This part is the nose, floor and tail of a tracked robot's watertight hull. Coordinates are in mm: y rearward, z up from the ground, x from the middle.

- Fits between two steel side walls, 388 apart inside.
- Meets the underside of a steel deck frame at y −444, z 341 in front and at y 399, z 438 behind.
- Underside at least 110 above the ground.
- Carries a 27 kg battery, y −302 to −62. Gearboxes fill y 297 to 437 from z 130 up.
- Behind the hull, round caps 132 across sit at y 548, z 116, overlapping its width. Keep 10 clear.
- The nose takes three panel units at z 280, with threads of 19, 16 and 24 at x −102, 0 and 85.
- The 380 kg robot is lifted by forks or slings under it, and towed at the tail with 2.6 kN.
- 120 a year.

Nose, floor and tail can be one strip, so the corners between them are bends and not seams that could leak. I laser-cut it from 6 mm S235, which welds readily to the side walls, and fold it three times with 10 mm inside radius. It is 388 mm wide, to sit between the walls.

The floor's underside lies at 120 mm, which leaves about 4 mm under the gearboxes. The tail first leans back by 14 degrees and then forward to the deck frame. At the round caps it stays 15 mm clear.

The nose leans forward as it rises, so the panel faces about 28 degrees down and is sheltered from falling water. Its three holes are 0.4 mm larger than the threads, and the flat round them lets the units' seals seat. The front edge meets the deck frame on the inside and stops 1.9 mm short of it on the outside, which leaves a groove for the weld.

CAD program (build123d, mm):

```python
"""Belly plate."""

import math
from build123d import *

HULL_HALF, SIDE_T, BELLY_T, BELLY_R = 202, 8, 6, 16
INSIDE_HALF = HULL_HALF - SIDE_T
DECK_Z = 460
KNEE_Y = 105
SLOPE = 10
LID_T = 10
GASKET_T = 2
RIM_T = 10
DECK_T = LID_T + GASKET_T + RIM_T


def deck_z(y, below=0):
    """Height of the lid's top, or of a layer so far below it."""
    return min(DECK_Z - below, DECK_Z - (KNEE_Y - y) * math.tan(math.radians(SLOPE)) - below / math.cos(math.radians(SLOPE)))


NOSE_Y, FLOOR_Z, CHIN_Y, NOSE_WELD_GAP = -444, 120, -325, 1.9
BELLY_LINE = [(NOSE_Y, deck_z(NOSE_Y, DECK_T) - NOSE_WELD_GAP), (CHIN_Y, FLOOR_Z, BELLY_R), (465, FLOOR_Z, BELLY_R), (505, 280, BELLY_R), (399, DECK_Z - DECK_T)]
PANEL_Z, BUTTON_X, METER_X, CHARGE_X = 280, -102, 0, 85
BUTTON_D, METER_D, CHARGE_D = 19, 16, 24


def on_belly(first, z, x=0):
    """A place on the outside of the belly plate, on the flat that begins at that point; its z looks outward."""
    (y0, z0), (y1, z1) = BELLY_LINE[first][:2], BELLY_LINE[first + 1][:2]
    return Plane((x, y0 + (y1 - y0) * (z - z0) / (z1 - z0), z), (1, 0, 0), (0, z1 - z0, y0 - y1)).location


BELOW = (Align.CENTER, Align.CENTER, Align.MAX)


def outline(points, plane=Plane.XY):
    """A closed polygon; a third number rounds that corner."""
    with BuildSketch(plane) as sketch:
        area = sum(a[0] * b[1] - b[0] * a[1] for a, b in zip(points, points[1:] + points[:1]))
        Polygon(*[p[:2] for p in points][::1 if area > 0 else -1], align=None)
        for p in points:
            if len(p) > 2:
                fillet(sketch.vertices().sort_by_distance((*p[:2], 0))[0], p[2])
    return sketch.sketch


def inset(line, by):
    """The line that runs so far to the left of a line with rounded corners."""
    ways = [(Vector(*b[:2]) - Vector(*a[:2])).normalized() for a, b in zip(line, line[1:])]
    lefts, moved = [Vector(-w.Y, w.X) for w in ways], []
    for p, a, b in zip(line, lefts[:1] + lefts, lefts + lefts[-1:]):
        q = Vector(*p[:2]) + (a + b) * (by / (1 + a.dot(b)))
        moved.append((q.X, q.Y, *[r - by for r in p[2:]]))
    return moved


def folded(line, start, thickness, plane):
    """The edge view of a folded sheet that lies inside a line."""
    return outline(inset(line, start) + inset(line, start + thickness)[::-1], plane)


def spots_on(face, points):
    return [face * Pos(x, y) for x, y in points]


def holes(face, points, diameter, depth):
    """Plain holes that go down from a face."""
    with Locations(*spots_on(face, points)):
        Cylinder(diameter / 2, depth, align=BELOW, mode=Mode.SUBTRACT)


def hole(face, diameter, depth):
    holes(face, [(0, 0)], diameter, depth)


with BuildPart() as plate:
    extrude(folded(BELLY_LINE, 0, BELLY_T, Plane.YZ), INSIDE_HALF, both=True)
    for x, d in ((BUTTON_X, BUTTON_D), (METER_X, METER_D), (CHARGE_X, CHARGE_D)):
        hole(on_belly(0, PANEL_Z, x), d + 0.4, BELLY_T)

result = plate.part
```
